Batteries in a farm vehicle are reached through an opening in its flank, 1,216 mm long and 360 mm high, which needs a door that stays where it is left. The hinge line is the opening's lower edge, and the datum is the middle of three hinges, 495 mm apart. The opening runs from 589 mm on one side of it to 627 mm on the other. Each hinge resists with 2 Nm and takes an M5 screw 20 mm above the line. Two quarter-turn locks of 100 g, with 16 mm bodies and 24 mm nuts inside, must catch a frame tube whose lower edge is 320 mm above the line; their cams reach 38 mm. That tube also backs the door's top edge. It gets splashed and bumped, and 20 are made a year.

The hinges decide the weight. Together they hold 6 Nm. A 2 mm sheet of 5052 aluminium, 1,214 x 358 mm, weighs 2.3 kg; held out level it asks 2.3 x 9.81 x 0.18 = 4.1 Nm, and the locks add 0.6. In 3 mm the sum would be 6.8 Nm and the door would fall, and steel would be heavier still.

A flat sheet is stiff enough here, since the frame tube backs its top edge and three hinges hold its bottom one, so it is only laser-cut and powder coated. A seam of 1 mm all round keeps it from rubbing.

The locks sit 306 mm above the hinge line, 14 mm below the tube. There the nut's corners, 13.9 mm from its middle, would miss the tube by only 0.1 mm, which is less than a welded frame and its paint can vary. So each nut must be tightened with a flat towards the tube, 12 mm from its middle, which leaves 2 mm. The cam still overlaps the tube by 24 mm. They stand 410 mm apart, in 16.3 mm holes. The hinge holes are 5.5 mm.

The part in CadQuery (millimetres):

```python
"""Hatch.

x runs along the hinge line from the middle hinge, z up from the floor; the hinge line is at z = 515.
"""

import cadquery as cq

CLEAR = {2.5: 2.9, 3: 3.4, 4: 4.5, 5: 5.5, 6: 6.6, 8: 9, 12: 13.5}
SHEET = 2
REAR = 627
TOP = 875
HINGE_RAIL_Z = 495
HATCH_X, HATCH_Z, SEAM = -589, 515, 1
HINGE_X, LOCK_X, LOCK_Z, LOCK_D = (-495, 0, 495), (-186, 224), 821, 16
HATCH_HINGE_REACH = HATCH_Z - HINGE_RAIL_Z

x0, x1, z0, z1 = HATCH_X + SEAM, REAR - SEAM, HATCH_Z + SEAM, TOP - SEAM
hatch = (
    cq.Workplane("XZ")
    .moveTo((x0 + x1) / 2, (z0 + z1) / 2)
    .rect(x1 - x0, z1 - z0)
    .extrude(SHEET)
    .edges("|Y")
    .fillet(2)
    .pushPoints([(x, HATCH_Z + HATCH_HINGE_REACH) for x in HINGE_X])
    .circle(CLEAR[5] / 2)
    .cutBlind(SHEET)
    .pushPoints([(x, LOCK_Z) for x in LOCK_X])
    .circle((LOCK_D + 0.3) / 2)
    .cutBlind(SHEET)
)

result = hatch
```
